- Job: keep the sliding drive bracket of a welding turning roll from tipping off its frame while it is unbolted, and end its inward travel.
- Datum: top face and vertical back face of the front rail; x from the frame's middle, outward positive.
- The bracket's hook is 8 mm thick. Its lip's top runs 15.5 mm below the rail top and reaches from 2 to 16 mm off the rail's back. Its neck stands 16 mm off.
- The hook's centre travels from x = 428.5 to 68.5 mm. It must stop 1.5 mm past the inner end, yet slide on and out when the bracket is craned off. A second hook of the same section sits 216 mm further out under the bracket, and takes the same way.
- The bracket's base slides on the rail top. Cross plates between the rails reach up to 27 mm below it.
- Load: about 115 N upward at the hook, when someone leans on the bracket's shelf.
- Indoor workshop; 150 a year.

The hook needs something to catch under along its whole travel, and the load is only 115 N. A sawn S235 flat bar, 12 × 6 mm, welded to the rail's back is enough. It reaches 12 mm out, so it overlaps the hook's lip by 10 mm and clears the neck by 4 mm.

The bar is 420 mm long, from x = 460 to 40 mm, and covers the hook at both ends of travel. Set with its top 8 mm below the rail top, it leaves 1.5 mm of play over the hook and room above for the weld. The underside stays free of beads. The weld is left out for 10 mm to either side of the stop screw's axis, as the screw's 10 mm head comes within 1 mm of the rail.

An M6 thread, 190 mm from the bar's middle at x = 60 mm, takes a stop screw that projects down into the hook's way. With the screw out, the hook slides past the end, but the bracket lifts off only when the second hook is past it too, 608.5 mm in from the outermost setting. Slide it 620 mm before lifting, or the crane pulls on the bar. The thread is cut after welding.

The part in build123d (millimetres):

```python
"""Rail ledge. The origin is the bar's middle, 250 mm out from the frame's middle and 11 mm below the rail top; x points inward, against the brief's x."""

from build123d import *

RAIL_LENGTH = 1300
HOLE_PITCH = 180
RIB_T = 8
LEDGE_X = -250
LEDGE_LENGTH = 420
LEDGE_WIDTH = 12
LEDGE_T = 6
SPACING, SETTING_TRAVEL = 1027, 2 * HOLE_PITCH
STOP_GAP = 1.5
GUIDE_XS = (-85, (RAIL_LENGTH - SPACING - RIB_T) / 2 - STOP_GAP)
STOP_SCREW = 6
STOP_X = -SPACING / 2 + SETTING_TRAVEL - GUIDE_XS[0] + RIB_T / 2 + STOP_GAP + STOP_SCREW / 2 - LEDGE_X  # from the ledge's middle

with BuildPart() as ledge:
    Box(LEDGE_LENGTH, LEDGE_WIDTH, LEDGE_T)
    with Locations((STOP_X, 0)):
        Hole(STOP_SCREW / 2)

result = ledge.part
```
